Each chamber of our glove box has a clear acrylic front pane with two arm ports. Before use, the sleeve on a port is emptied by a pump and refilled with nitrogen. This part sits on the pane's inner face and leads gas between hoses and ports; either port must work alone.

From the pane's centre, x across and y up:
- Port centres are at (±157, -24). In the lower half, a cap of 107 mm radius closes each port against the pane and moves inward to open.
- Gas passes the pane by 4.5 mm holes at (±157, -141).
- Screw heads, 7.6 mm wide, stand on the pane at (±112, -131) and (±202, -131).
- Two hoses arrive at (±30, -141), on G1/8 elbows with 6 mm threads.
- The part must lie inside a 750 x 402 mm opening, centred on the pane.

Pressure runs from 7 kPa of suction to 30 kPa. We build 100 a year.

Elbows placed right at the pane's gas holes would crowd the caps. The plate moves them toward the middle, their centres about 65 mm from the nearest cap edge, and carries the gas sideways in grooves that the pane itself closes.

It is 8 mm acrylic, routed, and cemented to the acrylic pane. Each port has its own groove, 5 mm wide and 3 mm deep, with 127 mm between its end centres, so one sleeve can be emptied without the other. An elbow's 6 mm thread stops 2 mm short of the pane, which leaves the gas room to turn into the groove.

At 30 kPa a groove pushes the plate off with about 0.03 x 132 x 5 = 20 N, little for the cemented area round it.

The edge is cut back to 108 mm radius round each port, 1 mm clear of the cap. That leaves 6.5 mm of cemented land beside the groove's end. Four 9 mm holes clear the screw heads.

The model, in FreeCAD:

```python
"""Channel plate."""

import FreeCAD as App
import Part
from FreeCAD import Vector

SIDES = -1, 1
G18 = 9.73
CHANNEL_T, CHANNEL_W, CHANNEL_DEEP = 8, 5, 3  # ducts that empty and fill the sleeves
PORTS = [(s * 157, -24) for s in SIDES]
RING_SCREWS = [(s * x, y) for s in SIDES for x, y in ((45, -107), (116, 0), (58, 116))]
SUCTION = (0, -117)
CHANNEL_PORTS = [(s * 30, PORTS[0][1] + SUCTION[1]) for s in SIDES]
CAP_R = 107


def holes(places, d):
    return [Part.makeCylinder(d / 2, CHANNEL_T, Vector(x, y, 0)) for x, y in places]


def slot(x1, x2, y, z, width):
    """A round-ended face along x, with its end centres at x1 < x2."""
    r = width / 2
    return Part.Face(Part.Wire([
        Part.makeLine(Vector(x1, y - r, z), Vector(x2, y - r, z)),
        Part.Arc(Vector(x2, y - r, z), Vector(x2 + r, y, z), Vector(x2, y + r, z)).toShape(),
        Part.makeLine(Vector(x2, y + r, z), Vector(x1, y + r, z)),
        Part.Arc(Vector(x1, y + r, z), Vector(x1 - r, y, z), Vector(x1, y - r, z)).toShape(),
    ]))


def on_ports(places):
    return [(u + x, v + y) for u, v in PORTS for x, y in places]


# right half of the outline
points = [Vector(x, y, 0) for x, y in (
    (0, -199), (372, -198), (372, -154), (264, -154), (264, -78), (102, -78), (102, -128), (0, -128))]
half = Part.Face(Part.makePolygon(points + points[:1])).extrude(Vector(0, 0, CHANNEL_T))
for x, y, r in ((264, -154, 28), (102, -128, 5)):
    middle = Vector(x, y, CHANNEL_T / 2)
    half = half.makeFillet(r, [e for e in half.Edges if (e.CenterOfMass - middle).Length < 0.01])

# only the round lower half of the port's outline reaches the plate
half = half.cut(Part.makeCylinder(CAP_R + 1, CHANNEL_T, Vector(*PORTS[1], 0)))
plate = half.fuse(half.mirror(Vector(0, 0, 0), Vector(1, 0, 0))).removeSplitter()

for port, ring in zip(CHANNEL_PORTS, on_ports([SUCTION])):  # each port has a channel of its own
    x1, x2 = sorted((port[0], ring[0]))
    channel = slot(x1, x2, port[1], CHANNEL_T - CHANNEL_DEEP, CHANNEL_W)
    plate = plate.cut(channel.extrude(Vector(0, 0, CHANNEL_DEEP)))

plate = plate.cut(holes(CHANNEL_PORTS, G18) + holes(on_ports(RING_SCREWS[::3]), 9))

result = plate
Part.show(result)
```
